- Needed: 2,000 a year, for the waist joint of a worn arm support. The part shuts a ball into its socket.
- Datum: the ball's centre; y up the rod, z outward.
- Polished steel ball, 12 mm across, on a 5.5 mm neck that points up and has a 1 mm radius at its root. The rod tilts up to 25 degrees any way.
- The bracket holds the ball's inner half and ends in a flat face at z = 0, 30 mm wide, from y = −9 to 3.2.
- Screw holes in that face at x = ±11.5, y = −3, for 2.9 mm tapping screws.
- The ball presses outward with up to 25 N and must not lift out.
- It runs dry, in dust and sweat.

The ball rubs on this part at every step the wearer takes, without grease, so it is acetal, which slides well on polished steel. Pressure is low: 25 N on about 93 mm² is 0.3 MPa.

The upper edge settles the joint. It ends 3.2 mm above the ball's centre, 58 degrees from the rod's line. The neck with its root radius takes up 32 degrees and the tilt 25, so the rod just swings free. At that height the 12.25 mm socket has narrowed to 10.4 mm, and the 12 mm ball can't rise out.

A dome with a wall of about 2.3 mm follows the ball, and a 3 mm flange carries two 3.2 mm clearance holes. The cap has no undercut when parted at its flat face, so a simple injection mould with 0.6 degrees of draft makes it.

The model, in FreeCAD:

```python
"""Socket cap."""

import math

import FreeCAD as App
import Part
from FreeCAD import Vector

BALL_D = 12
SOCKET_D = 12.25
CLIP_WIDE = 32
SOCKET_RIM, SOCKET_UNDER, SOCKET_SCREW_X, SOCKET_SCREW_Y, CAP_T = 3.2, -9, 11.5, -3, 3


def socket_outline(inset=0, z=0):
    x = (CLIP_WIDE - 2) / 2 - inset
    y0, y1 = SOCKET_UNDER + inset, SOCKET_RIM - inset
    r = 3 - inset
    k = r * (1 - math.sqrt(0.5))  # from the corner's sides to the middle of its arc

    def line(a, b):
        return Part.LineSegment(Vector(*a, z), Vector(*b, z)).toShape()

    def arc(a, b, c):
        return Part.Arc(Vector(*a, z), Vector(*b, z), Vector(*c, z)).toShape()

    return Part.Wire([
        line((-x + r, y0), (x - r, y0)),
        arc((x - r, y0), (x - k, y0 + k), (x, y0 + r)),
        line((x, y0 + r), (x, y1 - r)),
        arc((x, y1 - r), (x - k, y1 - k), (x - r, y1)),
        line((x - r, y1), (-x + r, y1)),
        arc((-x + r, y1), (-x + k, y1 - k), (-x, y1 - r)),
        line((-x, y1 - r), (-x, y0 + r)),
        arc((-x, y0 + r), (-x + k, y0 + k), (-x + r, y0)),
    ])


taper = BALL_D * math.tan(math.radians(0.6))
outline = Part.makeLoft([socket_outline(), socket_outline(taper, BALL_D)], True, True)

# the dome and the flange, both trimmed by the tapered outline
dome = Part.makeSphere(BALL_D / 2 + 2.4)
flange = Part.makeBox(2 * CLIP_WIDE, 2 * CLIP_WIDE, CAP_T + 1, Vector(-CLIP_WIDE, -CLIP_WIDE, -1))
cap = outline.common(dome.fuse(flange))

cap = cap.cut(Part.makeSphere(SOCKET_D / 2))
for x in (-SOCKET_SCREW_X, SOCKET_SCREW_X):
    cap = cap.cut(Part.makeCylinder(3.2 / 2, CAP_T + 2, Vector(x, SOCKET_SCREW_Y, -1)))

result = cap.removeSplitter()
Part.show(result)
```
